Under a left prosthetic foot, this part ties the tips of two carbon leaves together and centres them in a rubber shell. Measure from the floor under the ankle. The leaves lie flat, undersides 5.2 mm up: the front one 32 × 7 mm, ending 141 mm forward, its tip slit so that both halves move; the rear one 30 × 5 mm, ending 56 mm back. Their corners have 5 mm radii. The shell's floor is 2.4 mm up. Its lips press down at 4.9 mm, beyond 166 mm forward and 59 mm back. Its ribs end, inner/outer side, at 30.7/34.9 mm (135 forward), 28.2/36.1 (95 forward), 22.4/25.1 (30 back) and 21.5/23.3 (42 back), and lengthwise at 176.7 forward and 63.7 back. A toe web 7.2 mm wide, 10.4 mm inward, reaches back to 156.6 forward. Either tip presses with 1,472 N. Wet use; 1,000 a year.

The strip must flex at every step, grip two carbon tips and let them be pulled out again, so it is injection moulded in TPU.

It is 2.8 mm thick, which fills the space under the leaves and lets the shell's lips press on it by 0.3 mm. Its outline stands 0.3 mm past the ribs all round, so it sits without play. The heel loads it most: 1,472 N on about 30 × 11 mm is 4.5 MPa.

Each tip slides 8 mm into a pocket with walls of 2.4 mm, short enough to strip off the mould's steel. A slit 3 mm wide runs 140 mm back from the front edge, so both halves of the front leaf can follow uneven ground. A second cut, 8 mm wide, clears the shell's toe web. Between the pockets the strip arches by 2.4 mm.

CAD program (FreeCAD, mm):

```python
"""Base spring."""

import math
import FreeCAD as App
import Part
from FreeCAD import Vector

ANKLE_HEIGHT = 122  # floor to the ankle's centre
SKIN_WALL = 2.4  # of the foot shell, and so the height of its floor, on which this part lies
TOE_GAP = (-10.4, -159, 2.4)  # x, how far back it goes, width
LEAF_TOP = ANKLE_HEIGHT + 11.5
LEAF_FRONT = 11.5
LEAF_GAP = 0.5
FORE_T, COUPLING_T, HEEL_T = 7, 5, 5
LEAF_CORNER = 5
TOE_W = 32
HEEL_TIP_W = 30
LEAF_DROP = 49
LEAF_SLOPE = 26
LAP_SLOPE = 32
HEEL_BEND_R = 30
TOE_BEND_R, TOE_RUN = 24, 38
COUPLING_RUN, HEEL_LAP, HEEL_SLOPE, HEEL_RADII, HEEL_RUN = 52, 30, 52, (26, 15), 11  # the heel's load opens its arch, which is wide so that the plies stay together
BASE_SPRING_T, POCKET_WALL, POCKET_DEPTH = 2.8, 2.4, 8
BASE_PLAN = [(-28, -177), (-32, -122), (-21.5, -40), (-23.5, 20), (-21, 52), (-9, 64), (10, 64), (22, 52), (27, 20), (27, -40), (39, -110), (33, -150), (10, -177)]
BASE_ARCH, BASE_SLIT = (-62, 7, 160), (3, 140)  # y at which it rises, its slope and its radii


def rounded_outline(points, radius):
    """A polygon with rounded corners."""
    points = [Vector(*point) for point in points]
    corners = []
    for before, corner, after in zip(points[-1:] + points[:-1], points, points[1:] + points[:1]):
        back = (before - corner).normalize()
        on = (after - corner).normalize()
        half = back.getAngle(on) / 2
        inward = (back + on).normalize()
        reach = radius / math.tan(half)
        middle = corner + inward * (radius / math.sin(half) - radius)
        corners.append((corner + back * reach, middle, corner + on * reach))
    edges = []
    for corner, following in zip(corners, corners[1:] + corners[:1]):
        edges.append(Part.Arc(*corner).toShape())
        edges.append(Part.LineSegment(corner[2], following[0]).toShape())
    return Part.Face(Part.Wire(edges))


def slot(x, y, length, width):
    """A slot along y, centred at x, y."""
    r = width / 2
    straight = length / 2 - r
    a, b = Vector(x + r, y - straight), Vector(x + r, y + straight)
    c, d = Vector(x - r, y + straight), Vector(x - r, y - straight)
    return Part.Face(Part.Wire([
        Part.LineSegment(a, b).toShape(),
        Part.Arc(b, Vector(x, y + length / 2), c).toShape(),
        Part.LineSegment(c, d).toShape(),
        Part.Arc(d, Vector(x, y - length / 2), a).toShape(),
    ]))


def toe_gap(wall=0):
    face = slot(TOE_GAP[0], TOE_GAP[1] - 30, 60 + 2 * wall, TOE_GAP[2] + 2 * wall)
    return face.extrude(Vector(0, 0, 40))


LEAF_STEP = (FORE_T + COUPLING_T) / 2 + LEAF_GAP


def direction(heading):
    return Vector(0, math.cos(math.radians(heading)), math.sin(math.radians(heading)))


def onward(station, step):
    """The station after a straight or a bend (angle, radius)."""
    at, heading = station
    if isinstance(step, tuple):
        angle, radius = step
        chord = 2 * radius * math.sin(math.radians(abs(angle) / 2))
        return at + direction(heading + angle / 2) * chord, heading + angle
    return at + direction(heading) * step, heading


def leaf_stations(leaf):
    """Place and heading of a leaf's middle line after each of its straights and bends (angle, radius)."""
    _, at, heading, steps = leaf
    stations = [(Vector(0, *at), heading)]
    for step in steps:
        stations.append(onward(stations[-1], step))
    return stations


def beside(station, left):
    """(y, z) of a point to the left of a station."""
    point = station[0] + direction(station[1] + 90) * left
    return point.y, point.z


def landed(leaf, radius, run):
    """A leaf carried on straight, and bent so that its tip lies flat on the base spring."""
    at, heading = leaf_stations(leaf)[-1]
    turn = 180 * round(heading / 180) - heading
    drop = at.z - SKIN_WALL - BASE_SPRING_T - leaf[0] / 2 - radius * (1 - math.cos(math.radians(turn)))
    return (*leaf[:3], [*leaf[3], drop / math.sin(math.radians(abs(turn))), (turn, radius), run])


FORE_LEAF = landed((FORE_T, (LEAF_FRONT + FORE_T / 2, LEAF_TOP), -90, [LEAF_DROP, (LEAF_SLOPE - 90, HEEL_BEND_R + FORE_T / 2)]), TOE_BEND_R, TOE_RUN)
COUPLING_LEAF = (COUPLING_T, (LEAF_FRONT + FORE_T / 2 + LEAF_STEP, LEAF_TOP), -90, [LEAF_DROP, (LAP_SLOPE - 90, HEEL_BEND_R + FORE_T / 2 + LEAF_STEP), COUPLING_RUN])
LAP = leaf_stations(COUPLING_LEAF)[-1]
HEEL_LEAF = landed((HEEL_T, beside(LAP, (COUPLING_T + HEEL_T) / 2 + LEAF_GAP), LAP_SLOPE, [HEEL_LAP, (-LAP_SLOPE - HEEL_SLOPE, HEEL_RADII[0])]), HEEL_RADII[1], HEEL_RUN)


def leaf_section(leaf):
    """A leaf seen from the side."""
    stations = leaf_stations(leaf)
    faces = []
    sides = []
    for side in (1, -1):
        left = side * leaf[0] / 2
        points = [Vector(0, *beside(station, left)) for station in stations]
        edges = []
        for a, b, station, step in zip(points, points[1:], stations, leaf[3]):
            if isinstance(step, tuple):
                middle = onward(station, (step[0] / 2, step[1]))
                edges.append(Part.Arc(a, Vector(0, *beside(middle, left)), b).toShape())
            else:
                edges.append(Part.LineSegment(a, b).toShape())
        faces.append(points)
        sides.append(edges)
    start, tip = [Part.LineSegment(faces[0][end], faces[1][end]).toShape() for end in (0, -1)]
    return Part.Face(Part.Wire([*sides[0], tip, *reversed(sides[1]), start]))


BASE_LEAF = (BASE_SPRING_T, (-215, SKIN_WALL + BASE_SPRING_T / 2), 0, [215 + BASE_ARCH[0], *[(k * BASE_ARCH[1], BASE_ARCH[2]) for k in (1, -2, 1)], 80])


def leaf_tip(leaf, width, length, below, above, grow=0):
    """A block around a leaf's free end, from below to above its middle, with the leaf's rounded corners."""
    box = Part.makeBox(width + 2 * grow, length + grow, below + above, Vector(-width / 2 - grow, -grow, -below))
    corners = [e for e in box.Edges if e.BoundBox.ZLength > 1 and e.CenterOfMass.y < 1]
    tip = box.makeFillet(LEAF_CORNER + grow, corners)
    at, heading = leaf_stations(leaf)[-1]
    return tip.rotated(Vector(0, 0, 0), Vector(0, 0, 1), heading + 180).translated(at)


section = leaf_section(BASE_LEAF).translated(Vector(-50, 0, 0))
part = section.extrude(Vector(100, 0, 0))
part = part.common(rounded_outline(BASE_PLAN, 10).extrude(Vector(0, 0, 30)))
for leaf, width in ((FORE_LEAF, TOE_W), (HEEL_LEAF, HEEL_TIP_W)):
    half = leaf[0] / 2
    part = part.fuse(leaf_tip(leaf, width, POCKET_DEPTH, half + BASE_SPRING_T, half + POCKET_WALL, POCKET_WALL)).removeSplitter()
    part = part.cut(leaf_tip(leaf, width, 2 * POCKET_DEPTH, half, half))
part = part.cut(slot(0, BASE_PLAN[0][1], 2 * BASE_SLIT[1], BASE_SLIT[0]).extrude(Vector(0, 0, 20)))
part = part.cut(toe_gap(SKIN_WALL + 0.4))

result = part.removeSplitter()
Part.show(result)
```
